Inside an underwater vehicle, a tray with cameras and cards needs support at its front end. The support stands in an acetal hull section with a 111 mm bore, which is pushed on over it at each assembly and must not be scored. Heights are from the bore's axis. The tray ends in an upright tab, 2 mm thick and 70 mm wide, from −14 to +11 mm, with two 4.5 mm holes at ±25 mm, 2 mm up. Six leads with plugs pass above the tab. A leak probe is fixed to the front by one M3 screw, and its electrodes reach 6.5 mm below that screw. They should end 1 mm above the bore's lowest line. The support's share of the tray is 0.6 kg, which hoisting can triple to 18 N. 30 a year.

The support has to slide in a plastic bore without marking it, and 18 N is a small load. An acetal disc does this. It is milled from 8 mm sheet to 110.2 mm, which leaves 0.4 mm a side.

A bar 22 mm high crosses the middle, from −10 to +12 mm. It carries two M4 threads for the tab, at ±25 mm. They go right through, so the screws hold over the full 8 mm. Above the bar an opening of 70 × 28 mm passes the leads and their plugs, and at least 7 mm of rim remains round it. Below is a second opening, 70 × 24 mm.

The lowest 21 mm stay solid for the probe. Its M3 thread lies 47.6 mm below the disc's centre, so the electrodes end 54.1 mm below it. The disc rests on the bore, with its centre 0.4 mm under the axis, and that puts them at 54.5 mm, 1 mm above the bore's 55.5. A thread at 48 mm would do for a centred disc, but leaves only 0.6 mm under one that rests.

The part in OpenSCAD (millimetres):

```openscad
// Payload disc, drawn lying flat: heights from its centre run along y, and its front, with the probe, is at z = 8.

$fn = 180;

THICK_BORE = 55.5;
DISC_T = 8;
PAYLOAD_DISC_R = THICK_BORE - 0.4;
TAB_SCREWS = [[-25, 2], [25, 2]];
PROBE_Z = -47.6;  // the disc rests on the bore, its centre 0.4 under the axis
PAYLOAD_DISC_WINDOWS = [[26, 70, 28], [-22, 70, 24]];  // height, width, depth
PAYLOAD_DISC_HOLES = [for (p = TAB_SCREWS) [p, 4], [[0, PROBE_Z], 3]];  // place, d
eps = 0.01;

module slot(width, depth) {
    hull()
        for (side = [-1, 1])
            translate([side * (width - depth) / 2, 0])
                circle(d = depth);
}

module disc_outline(r, windows) {
    difference() {
        circle(r);
        for (w = windows)
            translate([0, w[0]])
                slot(w[1], w[2]);
    }
}

// Tapped holes, threaded right through the disc.
module drill(holes) {
    for (hole = holes)
        translate([hole[0][0], hole[0][1], -eps])
            cylinder(d = hole[1], h = DISC_T + 2 * eps);
}

difference() {
    linear_extrude(DISC_T)
        disc_outline(PAYLOAD_DISC_R, PAYLOAD_DISC_WINDOWS);
    drill(PAYLOAD_DISC_HOLES);
}
```
